A robot track's bed ends in two plates side by side. This one closes one beam and takes the hit when a carriage runs on. Datum: the centre of four M12 threads in the beam's end flange, 126 mm above the floor.

- Flange threads: 130 mm apart across, 58 mm in height. The flange reaches 62 mm above the datum and 90 mm to each side.
- Buffer with an M12 stud: 153 mm above the datum, 20 mm toward the bed's middle. It pushes outward with about 10 kN (half of a 570 kg carriage at 1 m/s, stopped in 30 mm).
- A gauge finger on two M6 screws, one above the other, 25 mm apart: centred 136 mm up and 115 mm toward the middle.
- Hide the raw end of the side cover, which reaches 198 mm up, 35 mm outward and 57 mm inward.
- Nothing may stand out of the end face, where people pass.
- 200 a year, plus 200 of the opposite hand.

The buffer pushes the plate away from the flange, so the plate is a cantilever held by the upper screws, 124 mm below the buffer. It is 220 mm wide and 25 mm thick. Less two countersinks of 27 mm it sees 10,000 × 124 / (166 × 25²/6) = 72 MPa, well inside S235.

The same thickness gives the buffer's M12 stud a full thread, so no nut is needed behind. The four flange screws are countersunk and leave the end face flat.

The plate is laser-cut, then drilled, countersunk and tapped. It is 285 mm high, enough to cover the side cover's end. Both upper corners are cut off by 42 mm: that takes away the points at shin height, and the cover's corner still stays hidden. The gauge finger's two threads lie 15 mm from the inner edge. Bolts and finger sit off the plate's centre line, so the other hand is a separate part.

CAD program (build123d, mm):

```python
"""End plate. The origin is the middle of its lower edge, on the face against the flange; x points away from the bed's middle, y up, z out of the end face.
The brief's datum, the centre of the four flange threads, lies at (20, 81, 0)."""

import math
from collections import namedtuple
from build123d import *

UP, DOWN, RIGHT, LEFT, BACK, FRONT = (Vector(v) for v in ((0, 0, 1), (0, 0, -1), (1, 0, 0), (-1, 0, 0), (0, 1, 0), (0, -1, 0)))
ON = (Align.CENTER, Align.CENTER, Align.MIN)
Metric = namedtuple("Metric", "pitch clear head key sink")
M = {3: Metric(0.5, 3.4, 5.5, 2.5, 6), 4: Metric(0.7, 4.5, 7, 3, 8), 5: Metric(0.8, 5.5, 8.5, 4, 9.5), 6: Metric(1, 6.6, 10, 5, 11), 8: Metric(1.25, 9, 13, 6, 15),
     10: Metric(1.5, 11, 16, 8, 18), 12: Metric(1.75, 13.5, 18, 10, 20), 16: Metric(2, 17.5, 24, 14, 26), 18: Metric(1, 19, 0, 0, 0), 27: Metric(2, 30, 0, 0, 0)}  # M18 and M27 have fine pitches; neither is used here
FOOT_T = 25
FOOT_Z = 35
BEAM = 120
BEAM_Z = FOOT_Z + FOOT_T + BEAM / 2
BEAM_TOP = BEAM_Z + BEAM / 2
FLANGE_Y = 285
END_W, END_H, END_T, END_Y, END_Z, END_CLIP = 220, 285, 25, 265, 45, 42
END_BOLTS, END_BOLT_Z = (130, 58), 126
MARK_Y = 170
MARK_Z = 262
MARK_SCREWS = 25
RAIL_H = 38
SEAT_BAR = (60, 25)
SHOULDER = 3
SEAT_T = SEAT_BAR[1] - SHOULDER
RAIL_Z = BEAM_TOP + SEAT_T
BUMPER = (70, 63, 12, 11)
BUMPER_Z = RAIL_Z + RAIL_H + 39


def facing(way, at=(0, 0, 0), turn=0):
    """The plane at a point whose normal is way, turned about it."""
    across = (BACK if way.X else RIGHT).rotate(Axis((0, 0, 0), way), turn)
    return Plane(Vector(at), x_dir=across, z_dir=way)


def grid(way, centre, along, across, columns=2, rows=2, turn=0):
    plane = facing(way, centre, turn)
    return [plane.from_local_coords(((i - (columns - 1) / 2) * along, (j - (rows - 1) / 2) * across, 0)) for i in range(columns) for j in range(rows)]


def row(way, centre, pitch, count=2, turn=0):
    return grid(way, centre, pitch, 0, count, 1, turn)


Holes = namedtuple("Holes", "way spots d depth kind blind sink over", defaults=("drill", False, None, 0))
Seat = namedtuple("Seat", "way at d depth cored over fit", defaults=(0, 0, False))


def tapped(way, spots, size, depth, blind=False):
    return Holes(way, [Vector(p) for p in spots], size, depth, "tap", blind)


def countersunk(way, spots, size, depth):
    return Holes(way, [Vector(p) for p in spots], M[size].clear, depth, "countersink", sink=(2.24 * size, 0))


def pilot_hole(holes):
    """Diameter and full depth of the drill that comes first."""
    if holes.kind == "tap":
        pitch = M[holes.d].pitch
        return round(holes.d - pitch + 0.001, 1), holes.depth + 2.5 * pitch * holes.blind
    if holes.kind == "ream":
        return holes.d - 0.2, holes.depth + 1
    return holes.d, holes.depth


def hole_shape(holes):
    drill, deep = pilot_hole(holes)
    r, top = holes.d / 2, holes.over + 0.01
    side = [(r, top)] if not holes.sink else [(holes.sink[0] / 2, top), (holes.sink[0] / 2, -holes.sink[1]), (r, -holes.sink[1])]
    if holes.kind == "countersink":
        side = [(holes.sink[0] / 2 + top, top), (r, r - holes.sink[0] / 2)]
    end = [(drill / 2, -holes.depth), (drill / 2, -deep), (0, -deep - drill / 2 / math.tan(math.radians(70)))] if holes.blind else [(0, -holes.depth - 0.01)]
    with BuildPart(mode=Mode.PRIVATE) as hole:
        with BuildSketch(Plane.XZ):
            Polygon(*[(0, top), *side, (r, -holes.depth - 0.01 * (not holes.blind)), *end][::-1], align=None)
        revolve(axis=Axis.Z)
    return hole.part


def machine(features):
    """Cuts flats, seats and holes into the part that is being built."""
    for f in features:
        if isinstance(f, Holes):
            shape = hole_shape(f)
            with Locations(*[facing(f.way, spot).location for spot in f.spots]):
                add(shape, mode=Mode.SUBTRACT)
        elif isinstance(f, Seat):
            with Locations(facing(f.way, Vector(f.at) - f.way * f.depth).location):
                Cylinder(f.d / 2, f.depth + f.over + 0.5, align=ON, mode=Mode.SUBTRACT)
        else:
            outline = flat_outline(f)
            extrude(facing(f.way, Vector(f.at) - f.way * f.depth, f.turn) * outline, f.depth + f.over + 0.5, dir=f.way, mode=Mode.SUBTRACT)


def flat_outline(flat):
    with BuildSketch(mode=Mode.PRIVATE) as outline:
        RectangleRounded(*flat.size, flat.corner) if flat.corner else Rectangle(*flat.size)
    return outline.sketch


def end_plate_holes(hand):
    bolts = grid(UP, (hand * (FLANGE_Y - END_Y), END_BOLT_Z - END_Z, END_T), *END_BOLTS)
    mark = row(UP, (hand * (MARK_Y - END_Y), MARK_Z - END_Z, END_T), MARK_SCREWS, turn=90)
    return [countersunk(UP, bolts, 12, END_T), tapped(UP, [(0, BUMPER_Z - END_Z, END_T)], BUMPER[2], END_T), tapped(UP, mark, 6, END_T)]


hand = 1

with BuildPart() as plate:
    with BuildSketch() as outline:
        Rectangle(END_W, END_H, align=(Align.CENTER, Align.MIN))
        chamfer(outline.vertices().group_by(Axis.Y)[-1], END_CLIP)
    extrude(amount=END_T)
    machine(end_plate_holes(hand))

result = plate.part
```
